Behind the front cover of a guide robot, a depth camera stands upright and watches the floor. It needs a support on the deck.

Datum: the line where the plane of the camera's back meets the deck's top face. That plane leans 3 degrees rearward.

Requirements:
- Camera: 110 g, 25 mm wide and 106 mm long, its middle 64 mm above the deck. Two M3 threads in its back, 45 mm apart, one above the other.
- Its USB socket, 9 x 14 mm, sits in the middle of the back, and the plug leaves rearward.
- Deck: two M4 threads 24 mm apart, 22 mm behind the datum, reached from above.
- Free room behind the datum: 45 mm.
- Sill shocks of 5 g must not bend it.
- Yearly need: 200.

A plain angle is enough: 2 mm aluminium, 44 mm wide, laser cut and bent once. The bend is made to 87 degrees between foot and upright rather than square, so the camera gets its 3 degree lean without wedges.

The upright is 104 mm tall and backs most of the camera's length. It has two 3.4 mm holes for the M3 screws. Between them a window of 20 x 26 mm lets the USB plug through. The foot runs 32 mm rearward, away from the camera, so its two M4 screws can be reached from above.

At 5 g the camera pulls with 5.4 N. At 64 mm above the deck that is 0.35 N m, and the 44 x 2 mm section at the bend sees about 12 MPa. Thinner sheet would also carry it; 2 mm keeps the camera's aim steadier.

The model, in CadQuery:

```python
"""Camera stand."""

import math
import cadquery as cq

DRAFT = 3
WAIST_Z = 275
EYE_V = 80
PLATE_T = 4
UPPER_Z = 285
UPPER_TOP = UPPER_Z + PLATE_T
CLEAR = {3: 3.4, 4: 4.5, 5: 5.5, 6: 6.6}


def pair(x, *rest):
    return [(-x, *rest), (x, *rest)]


CAMERA_SIZE, CAMERA_W, CAMERA_PITCH = (25, 106, 25), 12, 45
STAND_T, STAND_W, STAND_H, STAND_FOOT, STAND_SCREW = 2, 44, 104, 32, (12, 22)

sin, cos = math.sin(math.radians(DRAFT)), math.cos(math.radians(DRAFT))
top = (STAND_H * math.tan(math.radians(DRAFT)), STAND_H)
inner = (STAND_T * cos / (1 - sin), STAND_T)

# the sheet, bent with inside radius STAND_T
stand = (
    cq.Workplane("YZ")
    .polyline([
        top,
        (0, 0),
        (STAND_FOOT, 0),
        (STAND_FOOT, STAND_T),
        inner,
        (top[0] + STAND_T * cos, top[1] - STAND_T * sin),
    ])
    .close()
    .extrude(STAND_W / 2, both=True)
    .edges(cq.selectors.NearestToPointSelector((0, 0, 0)))
    .fillet(2 * STAND_T)
    .edges(cq.selectors.NearestToPointSelector((0, *inner)))
    .fillet(STAND_T)
)

# screw holes in the foot
stand = stand.cut(
    cq.Workplane("XY").pushPoints(pair(*STAND_SCREW)).circle(CLEAR[4] / 2).extrude(STAND_T)
)

# camera window and its screw holes, on the leaning back face
eye = EYE_V - (UPPER_TOP - WAIST_Z + (CAMERA_W + CAMERA_SIZE[2]) * sin) / cos
back = cq.Plane(origin=(0, eye * sin, eye * cos), xDir=(1, 0, 0), normal=(0, -cos, sin))
window = (
    cq.Sketch()
    .rect(20, 26)
    .vertices()
    .fillet(4)
    .reset()
    .push([(0, -CAMERA_PITCH / 2), (0, CAMERA_PITCH / 2)])
    .circle(CLEAR[3] / 2)
)
stand = stand.cut(cq.Workplane(back).placeSketch(window).extrude(-STAND_T))

result = stand
```
